Lamp house, flow cell and spectrograph of an optical detector must stay in line on one base, because the light passes a bore of only 1.3 mm; 800 are needed a year. Measured from the middle of the housing's front edge, it rests on four M3 standoffs, which stand 6.5 mm above the housing's floor, at x = ±175, y = 100 and 295, and carries 3.3 kg, fixed from below by M4 screws: lamp house at (−100, 85) and (−50, 125), spectrograph at (10, 80) and (150, 210), lamp supply at (−140, 210) and (−40, 270), cell holder at (−31.9, 124) and (−8.1, 124). A leak tray 38 mm wide, centred on x = −20 and reaching back to y = 117, rises through the base's level under the cell.

Stiffness decides the thickness. Taken as a beam 260 mm wide over the 350 mm between standoffs, 8 mm of aluminium sags about 0.05 mm under the units and its own weight. A 1.5 mm steel sheet would sag about 2 mm, more than the light's bore.

The plate is 380 × 260 mm in 6061-T6, cut flat by laser, drilled and black anodised against stray reflections. It needs no bends and no milled faces.

A notch 40 mm wide runs 68 mm in from the front edge and clears the leak tray by 1 mm all round. Drips from the cell then fall straight into the tray. The cell holder is screwed down just behind the notch, and its front part reaches out over it.

Eight 4.5 mm holes take the units' screws from below. Their heads are 4 mm high and fit within the 6.5 mm under the plate. Four 3.4 mm holes meet the standoffs.

The part in CadQuery (millimetres):

```python
"""Optical base."""

import cadquery as cq

CLEAR = {3: 3.4, 4: 4.5, 5: 5.5}
BENCH, BENCH_Y, BENCH_SCREWS = (380, 260, 8), 50, [(x, y) for x in (-175, 175) for y in (100, 295)]
LIGHT_Y = 105
LAMP_HOUSE = (70, 60, 55)
LAMP_HOUSE_X = -75
FLOW_CELL = (28, 26, 26)
FLOW_CELL_X = -20
CELL_HOLDER_W = 39.8
CELL_HOLDER_BACK = 12
SPECTROGRAPH, SPECTROGRAPH_AT, LAMP_SUPPLY, LAMP_SUPPLY_AT = (160, 150, 70), (80, 145), (120, 80, 35), (-90, 240)
OPTICS_DRIP_Y, OPTICS_DRIP_W, OPTICS_DRIP_L = 19, 38, 98  # the front edge, width, length


def around(x, y, at):
    """The corners of a rectangle x by y about at."""
    a, b = at
    return sorted({(a + i * x / 2, b + j * y / 2) for i in (-1, 1) for j in (-1, 1)})


def holes(points, d, depth):
    return cq.Workplane("XY").pushPoints(points).circle(d / 2).extrude(depth)


def box_screws(size, at):
    return around(size[0] - 20, size[1] - 20, at)[::3]


def cell_holder_screws(at):
    x, y = at
    return around(CELL_HOLDER_W - 16, 0, (x, y + (FLOW_CELL[1] + CELL_HOLDER_BACK) / 2))


def bench_unit_screws():
    units = [(LAMP_HOUSE, (LAMP_HOUSE_X, LIGHT_Y)), (SPECTROGRAPH, SPECTROGRAPH_AT), (LAMP_SUPPLY, LAMP_SUPPLY_AT)]
    return [p for size, at in units for p in box_screws(size, at)] + cell_holder_screws((FLOW_CELL_X, LIGHT_Y))


# round the leak tray
tray_slot = (
    cq.Workplane("XY", origin=(FLOW_CELL_X, BENCH_Y, 0))
    .box(OPTICS_DRIP_W + 2, 2 * (OPTICS_DRIP_Y + OPTICS_DRIP_L + 1 - BENCH_Y), 3 * BENCH[2])
    .edges("|Z")
    .fillet(5)
)

base = (
    cq.Workplane("XY", origin=(0, BENCH_Y, 0))
    .box(*BENCH, centered=(True, False, False))
    .edges("|Z")
    .fillet(6)
    .cut(tray_slot)
    .cut(holes(BENCH_SCREWS, CLEAR[3], BENCH[2]))
    .cut(holes(bench_unit_screws(), CLEAR[4], BENCH[2]))
)

result = base
```
